We need a mount for the servo motor that drives a patient table's lift screw through a short toothed belt. The motor stands upright, shaft down: 80 mm square flange, 70 mm pilot, four M5 screws on a 90 mm circle. Its flange face must sit 37 mm above the base, level with the neighbouring screw bearing, and its pulley, 44 mm across, runs below the mount.

Four 25 mm spacers with M8 screws rise from the base at 30 mm along the belt and 65 mm across it, each way from the motor's axis. The belt pulls up to 250 N toward the screw, 163 mm away, and must be tensioned here. The bearing's own plate begins 78 mm from the motor's axis; cladding stands 65 mm away on the opposite side. One per table, 12 tables a year.

With the flange at 37 mm and spacers of 25, the plate comes out at 12 mm. Laser-cut S235 of that thickness is stiff enough that a 250 N belt pull doesn't matter, and it takes M5 threads directly, so no nuts are needed underneath. It is zinc plated.

The pilot's hole is 70.6 mm. Since the pulley is only 44 mm across, motor and pulley drop through as one unit, and the pulley can be fitted on the bench.

Tension is set at the feet. Each M8 sits in a slot 9 mm wide and 17 long that points along the belt, so the whole plate slides 4 mm either way before the screws are tightened.

At 100 mm along the belt, the plate keeps 28 mm from the bearing's plate in the middle position and 15 from the cladding. Across the belt it is 160 mm, which leaves about 10 mm of metal outside the slots.

The part in CadQuery (millimetres):

```python
"""Motor plate. Its feet are slotted to tension the belt. The origin is on the motor's axis at the plate's underside, 25 above the base; x runs along the belt."""

import math
import cadquery as cq


def grid(xs, ys):
    return [(x, y) for x in xs for y in ys]


def polar(r, angle):
    return r * math.cos(math.radians(angle)), r * math.sin(math.radians(angle))


def circle_of(d, count, start=0):
    return [polar(d / 2, start + 360 * k / count) for k in range(count)]


CLEAR = {3: 3.4, 4: 4.5, 5: 5.5, 6: 6.6, 8: 9, 10: 11, 12: 13.5}
MOTOR_PILOT = 70
MOTOR_BOLTS = circle_of(90, 4, 45)
BRACKET_W = 100
LIFT_PLATE_T = 12
BEARING_SIDE = 170
MOTOR_FEET = grid((-30, 30), (-65, 65))


plate = (
    cq.Workplane("XY")
    .rect(BRACKET_W, BEARING_SIDE - 10)
    .extrude(LIFT_PLATE_T)
    .edges("|Z")
    .fillet(10)
    .faces(">Z")
    .workplane(origin=(0, 0, LIFT_PLATE_T))
    .hole(MOTOR_PILOT + 0.6)
    .pushPoints(MOTOR_BOLTS)
    .hole(5)
    .pushPoints(MOTOR_FEET)
    .slot2D(CLEAR[8] + 8, CLEAR[8])
    .cutThruAll()
)

result = plate
```
